In a benchtop centrifuge the motor stands upright on three rubber mounts. One part joins motor and mounts. Datum: the motor's axis and the mounts' top faces; angles run from the machine's right side toward its back.

- Mounts: 30 mm across, 25 mm high, M8 thread on top, at radius 100 mm, angles 90°, 210° and 330°.
- Motor: flange 150 mm across and 8 mm thick, with four 6.6 mm holes at radius 66 mm, from 45°. It is fitted from above, and removed upward through the chamber.
- An imbalance switch with two M4 screws, 38 mm apart from left to right, is centred at radius 100 mm, angle 270°.
- Other units leave a free radius of 130 mm.
- Motor, rotor and loaded buckets weigh 30 kg; the drive torque is 5 N·m.
- The air can be damp.
- 1,200 a year.

Everything here is a hole pattern in one plane, so the part is a flat steel ring, laser cut, tapped and zinc plated against damp.

The motor has to come out from above, and below the plate there are only the 25 mm of the mounts, too little to reach in and hold nuts. The four motor holes are therefore tapped M6. This sets the thickness: 8 mm gives eight full turns. The switch's two M4 holes are tapped as well.

The mounts have threads of their own and get 9 mm holes for M8 screws from above. At radius 100 mm the screw heads stand well outside the motor's flange, so a key reaches them with the motor in place. Each mount takes 5 / (3 x 0.1) = 17 N from the drive torque.

The ring is 236 mm across. It covers the 30 mm mounts with 3 mm to spare and stays 12 mm inside the free radius. Its bore is 60 mm.

The model, in FreeCAD:

```python
"""Motor plate."""

import FreeCAD as App
import Part
from FreeCAD import Vector
from math import cos, radians, sin

MOUNT_R = 100
MOTOR_PLATE_T = 8
MOTOR_BOLT_R = 66
SWAY_AT = (0, -100)


def polar(r, angle):
    return r * cos(radians(angle)), r * sin(radians(angle))


def ring(r, count, start=0):
    return [polar(r, start + 360 * i / count) for i in range(count)]


def about(centre, spots):
    return [(centre[0] + x, centre[1] + y) for x, y in spots]


def ears(size):
    return [(s * (size[0] / 2 + 7), 0) for s in (-1, 1)]


MOUNTS = ring(MOUNT_R, 3, 90)
MOTOR_BOLTS = ring(MOTOR_BOLT_R, 4, 45)


def holes(d, starts, depth):
    return [Part.makeCylinder(d / 2, depth, p) for p in starts]


def at_z(z, spots):
    return [Vector(x, y, z) for x, y in spots]


def washer(bore, d, t):
    return Part.makeCylinder(d / 2, t).cut(Part.makeCylinder(bore / 2, t))


plate = washer(60, 2 * MOUNT_R + 36, MOTOR_PLATE_T)
for d, spots in ((9, MOUNTS), (6, MOTOR_BOLTS), (4, about(SWAY_AT, ears((24,))))):
    plate = plate.cut(holes(d, at_z(0, spots), MOTOR_PLATE_T))

result = plate
Part.show(result)
```
